- Closes the electronics end of a robot joint and comes off for repairs.
- Datum: the centre of the housing's rim; z along the joint axis, x toward the housing's side port.
- The rim is 92.5 mm across seen along z, and its plane rises 20° toward +x.
- Three threaded posts end at z = 14.6, at radius 37, at 60, 180 and 300°. They take M3 × 6 sealing screws with 5.6 mm heads.
- A foam gasket, 3 mm free and 3.1 wide, lies on the rim, 0.6 mm in from its outer edge, and should be squeezed to 2 mm.
- Wires inside arch up to z = 20, at 33 mm from the axis.
- People touch and knock it; dust and splashes must stay out.
- 8,000 a year.

A domed shell on a slanted rim, made 8,000 times a year, calls for injection moulding. PC-ABS is tough against knocks and moulds with a good surface.

The cap must not rest on the foam, or the screws would decide the squeeze. So three bosses stand on the posts, and the edge stays 0.8 mm off the rim. A rebate sets the gasket to 2 mm. The gasket reaches in to a radius of 42.55 mm; under a wall that stood at the rim's edge, the ledge would end at 44.3 mm and squeeze only the outer 1.35 mm of the 3.1 mm width. So the foot of the wall stands further in, its inside at a radius of 42.5 mm and its outside, above the bead, at 44.3 mm. Both faces run up into the dome with 1° of draft, so that core and cavity release. The bead is thus a flange over the whole gasket, and the wall stays 1.8 mm thick; grown on the inside alone it would be 3.6 mm, cool slowly and show sink marks.

The dome's wall is about 1.8 mm, and so is the floor under the screw heads. Each screw sits in an 8.4 mm pocket inside an 11.4 mm boss, a wall of 1.5 mm, with 4° of draft so that core and cavity release. At 60 and 300°, a 9.4 mm boss centred on its post would leave a slit of 0.7 mm to the wall, and the core's steel in it would soon break. So these two stand 1 mm further out than their posts and run into the wall; the third stands 1 mm further in, which keeps its pocket's floor within the dome. The crown lies 25 mm above the rim's centre, which leaves about 3 mm over the wires. A bead 3 mm high stands 0.9 mm outside the rim, and so hides small errors between casting and moulding.

The model, in build123d:

```python
"""Large cap. z = 0 is the housing's output face, 88 mm below the centre of the rim."""

from functools import cache
from math import atan2, cos, degrees, radians, sin, tan
from build123d import *

GAP = 1.2
BAND_STEP = 1.0
SOCKET_WALL = 3.5
DRAFT = 1.0
RACE_Z = 0.5
BULKHEAD = 5
POST_ANGLES = (60, 180, 300)
PLATE_LUG = 3
BOARD = 1.6
BOARD_POST = 10
WAVE = 0.8
WASHER = 1.2
WASHER_W = 4.5
STAR = 1.5
FLAT = 0.45
CIRCLIP_PLAY = 0.1
PLATE_LIP = 1.2
TUBE_WALL = 0.75
CODE_T = 1
READER_GAP = 1.3
OUTPUT_RING_H = 4
CAP_GAP, BEAD, CAP_WALL, CAP_TILT, CAP_POCKET, CAP_BOSS = 0.8, 3, 1.8, 3, 8.4, 11.4
CAP_FOOT = 1.95  # from the rim's edge in to the wall above the bead: the ledge inside then covers the whole gasket
CAP_ASIDE = (1, -1, 1)  # how much further out than its post each boss stands
GASKET_FITTED = 2
CAP_ROWS = ((0, 0), (0.06, 0.24), (0.13, 0.48), (0.23, 0.7), (0.4, 0.87), (0.67, 0.97), (1, 1))  # share of inset, share of height
CLEARANCE = {2.5: 2.9, 3: 3.4, 4: 4.5, 6: 6.6}


class Size:
    """One size of joint. z runs from the housing's output face to the cap; the port points along +x."""

    def __init__(self, name, **sizes):
        self.name = name
        self.port_d, self.rim_d, self.rim_z, self.slope = sizes["port_d"], sizes["rim_d"], sizes["rim_z"], sizes["slope"]
        self.cap_top, self.cap_inset, self.cap_post, self.post_r = sizes["cap_top"], sizes["cap_inset"], sizes["cap_post"], sizes["post_r"]
        self.band, self.tube_d, self.brake_d, self.disc = sizes["band"], sizes["tube_d"], sizes["brake_d"], sizes["disc"]
        self.gear_top, self.cup_boss, self.cam_w, self.circlip = sizes["gear_top"], sizes["cup_boss"], sizes["cam_w"], sizes["circlip"]
        self.race_w, self.race_floor, self.seal_w, self.bearing_w = sizes["race_w"], sizes["race_floor"], sizes["seal_w"], sizes["bearing_w"]
        self.shaft_d, self.shaft_bore, self.stack, self.winding = sizes["shaft_d"], sizes["shaft_bore"], sizes["stack"], sizes["winding"]
        self.seat_d = self.port_d - 2 * BAND_STEP
        self.socket_d = self.seat_d - 2 * SOCKET_WALL
        self.flange_z = -GAP - self.band
        self.race_top = RACE_Z + self.race_w
        self.floor = self.gear_top + BULKHEAD
        self.seal_z = self.gear_top + 1
        self.wave_z = self.seal_z + self.seal_w
        self.front_z = self.wave_z + WAVE
        self.front_top = self.front_z + self.bearing_w
        self.web_top = self.front_top - 0.3
        self.stack_z = self.web_top + 0.5 + self.winding
        self.barrel_top = self.stack_z + self.stack + self.winding + 2.5
        self.rear_z = self.barrel_top - 0.2
        self.rear_top = self.rear_z + self.bearing_w
        self.plate_top = self.rear_top + PLATE_LIP
        self.brake_z = self.plate_top + 0.5
        self.disc_z = self.brake_z + 2 * WASHER + STAR
        self.nut_z = self.disc_z + self.disc[2]
        self.board_z = self.plate_top + BOARD_POST
        self.board_top = self.board_z + BOARD
        self.shaft_top = self.board_z - READER_GAP
        self.code_z, self.code_bore = self.shaft_top - CODE_T, self.shaft_bore + 1.6
        self.cam_top = self.gear_top - 0.5
        self.cam_z = self.cam_top - self.cam_w
        self.cup_z = self.race_floor - RACE_Z
        self.boss_top = self.cup_z + self.cup_boss
        self.nose_seal_z = self.boss_top + 1
        self.shaft_z = self.nose_seal_z + 0.5
        self.groove_z = self.cam_z - self.circlip[1] - CIRCLIP_PLAY
        self.tube_z = self.flange_z + 2.5
        self.tube_top = self.board_top + READER_GAP + OUTPUT_RING_H
        self.boss_z = self.board_top + self.cap_post
        self.nose_d, self.rotor_bore = self.shaft_d - 1, self.shaft_d + 2
        self.plate_r = self.post_r + 3.2
        self.lug_top = self.barrel_top + PLATE_LUG
        self.board_post = self.board_z - self.lug_top
        self.flats, self.brake_flats, self.tube_bore = self.nose_d - 2 * FLAT, self.brake_d - 2 * FLAT, self.tube_d - 2 * TUBE_WALL
        self.washer_d = self.brake_d + 2 * WASHER_W


LARGE = Size("Large", port_d=88, rim_d=92.5, port_z=60, rim_z=88, slope=20, cap_top=113, band=8.5,
             post_r=37, cap_inset=(7, 14),
             radials=10, wall_r=40.5, barrel_r=33.5, board_r=41, cap_post=15, pin_r=23, tube_d=12, shaft_bore=13, plug_way=20, bundle=3.2, brake_d=18, disc=(0.45, 1.05, 0.8, 100),
             gear=20, gear_d=80, gear_top=28.5, gear_screws=(12, 3, 30, 36.5, 15), cup_d=50, boss_d=32, cup_boss=5, cam_w=7.5, o_ring=65,
             race_d=60, race_w=12, roller=4, race_floor=3, pilot_d=16, flange_screws=(8, 4, 12, 12.5), journal=17, circlip=(18, 1.2),
             shaft_d=20, bearing="6804", bearing_d=32, bearing_w=7, seal_d=28, seal_w=4, hub_d=37.2,
             stator_d=60, rotor_d=35, stack=16, winding=4, motor="0.6 Nm, 0.8 peak, 3000 rpm 190 W", rated=40, peak=56, speed=180)


def lean(length, angle=DRAFT):
    return length * tan(radians(angle))


def posts(j, z=0):
    return [Rot(0, 0, angle) * Pos(j.post_r, 0, z) for angle in POST_ANGLES]


def slanted(z, slope, x=0):
    return Plane((x, 0, z), x_dir=(cos(radians(slope)), 0, sin(radians(slope))), z_dir=(-sin(radians(slope)), 0, cos(radians(slope))))


def oval(r, z, slope, x=0):
    """A slanted section that is a circle of radius r seen along z."""
    with BuildSketch(slanted(z, slope, x)) as sketch:
        Ellipse(r / cos(radians(slope)), r)
    return sketch.sketch


def cap_seat(j):
    return j.rim_z + CAP_GAP / cos(radians(j.slope))


def cap_sections(j, wall=0):
    """The dome, from the bead to the crown: low at the port, tall and steeper opposite."""
    r, z, sections = j.rim_d / 2 - 0.2, cap_seat(j) + BEAD, []
    for inset, height in CAP_ROWS:
        ends = []
        for side, full in zip((1, -1), j.cap_inset):
            low, high = z + side * lean(r - wall, j.slope), j.cap_top - wall + side * lean(r - full, CAP_TILT)
            ends.append((side * (r - wall - inset * (full - wall)), low + height * (high - low)))
        (x1, z1), (x0, z0) = ends
        sections.append(oval((x1 - x0) / 2, (z0 + z1) / 2, degrees(atan2(z1 - z0, x1 - x0)), (x0 + x1) / 2))
    return sections


def cap_trim(j, wall=0):
    """The ends of a drafted plug that trims the dome to the foot of its wall."""
    r, z, high = j.rim_d / 2 - CAP_FOOT - wall, cap_seat(j), 2 * (j.cap_top - j.rim_z)
    return [oval(r, z, j.slope), oval(r - lean(high), z + high, j.slope)]


def cap_bosses(j, z):
    """Places of bosses and pockets. The two beside the port run into the wall, and leave no thin steel in the core."""
    return [post * Pos(aside, 0, 0) for post, aside in zip(posts(j, z), CAP_ASIDE)]


@cache
def cap_outside(j):
    r, z = j.rim_d / 2 + 0.9, cap_seat(j)
    with BuildPart() as outside:
        loft(cap_sections(j))
        loft(cap_trim(j), ruled=True, mode=Mode.INTERSECT)
        loft([oval(r, z, j.slope), oval(r - 0.1, z + BEAD - 0.7, j.slope), oval(r - 0.6, z + BEAD + 0.1, j.slope)], ruled=True)
        with Locations(cap_bosses(j, j.boss_z + CAP_WALL)):
            Cone(CAP_POCKET / 2, CAP_POCKET / 2 + lean(12, 4), 12, align=(Align.CENTER, Align.CENTER, Align.MIN), mode=Mode.SUBTRACT)
    return outside.part


@cache
def cap_inside(j):
    sections = cap_sections(j, CAP_WALL)
    with BuildPart() as inside:
        loft([oval(j.rim_d / 2 - CAP_WALL - 0.1, cap_seat(j), j.slope), sections[0]], ruled=True)
        loft(sections)
        loft(cap_trim(j, CAP_WALL), ruled=True, mode=Mode.INTERSECT)
        loft([oval(j.rim_d / 2, cap_seat(j), j.slope), oval(j.rim_d / 2 - 0.1, j.rim_z + GASKET_FITTED / cos(radians(j.slope)), j.slope)], ruled=True)
        with Locations(cap_bosses(j, j.boss_z)):
            Cone(CAP_BOSS / 2, CAP_BOSS / 2 + lean(12, 4), 12, align=(Align.CENTER, Align.CENTER, Align.MIN), mode=Mode.SUBTRACT)
        with Locations(posts(j, j.boss_z)):
            Cone(CLEARANCE[3] / 2 + 0.05, CLEARANCE[3] / 2, CAP_WALL, align=(Align.CENTER, Align.CENTER, Align.MIN))
    return inside.part


@cache
def make_cap(j):
    with BuildPart() as cap:
        add(cap_outside(j))
        add(cap_inside(j), mode=Mode.SUBTRACT)
    return cap.part


result = make_cap(LARGE)
```
